Background: the front of a 140 kg indoor robot rests on two swivel casters, and this part joins them to the chassis.

- Caster swivel axes: 203 mm to each side of the middle plane.
- Caster heads are 50 mm across and seat from below at 155 mm above the floor. Each has an M12 stem 25 mm long and takes a 6 mm lock nut on top.
- The wheels trail by 40 mm and may point any way.
- Worst load: the caster's rating, 1,000 N upward at one wheel.
- The chassis has two upright steel walls, 3 mm thick, with their outer faces 95 mm from the middle plane. They may be notched.
- A battery drawer, its top 150 mm above the floor, slides out between the walls beneath this part, so nothing may hang below 155 mm.
- Floors are mopped, so expect damp.
- Yearly need: 300.

A straight flat bar does the whole job: 50 x 15 mm S235, sawn to 456 mm, tapped M12 twice and welded into notches in both walls. Its underside is plain, so the drawer passes. Bare S235 would rust in the damp, so the bar is painted with the chassis after welding, with both threads plugged.

The worst case is a wheel turned outward. Its contact is then 243 mm from the middle, 148 mm beyond the wall. 1,000 N gives 148 N m there, and with a section modulus of 50 x 15² / 6 = 1,875 mm³ that is 79 MPa, a third of the yield stress.

The stem fixes the thickness from the other side. 15 mm gives the M12 thread more than its own diameter of engagement and leaves 10 mm for the 6 mm nut. A 20 mm bar would leave 5 mm, too little for it.

Width and length follow the caster's head. 50 mm of width and 25 mm beyond each hole support it all round.

The part in FreeCAD (millimetres):

```python
"""Caster beam. Its underside lies at z = 0, which is 155 above the floor; y runs across the robot from the middle plane."""

import FreeCAD as App
import Part
from FreeCAD import Vector

SIDES = (-1, 1)  # left, right
CASTER_Y = 203
CASTER_STEM = 12
BEAM = (50, 456, 15)

beam = Part.makeBox(*BEAM, Vector(-BEAM[0] / 2, -BEAM[1] / 2, 0))
for s in SIDES:
    beam = beam.cut(Part.makeCylinder(CASTER_STEM / 2, BEAM[2] + 2, Vector(0, s * CASTER_Y, -1)))

result = beam
Part.show(result)
```
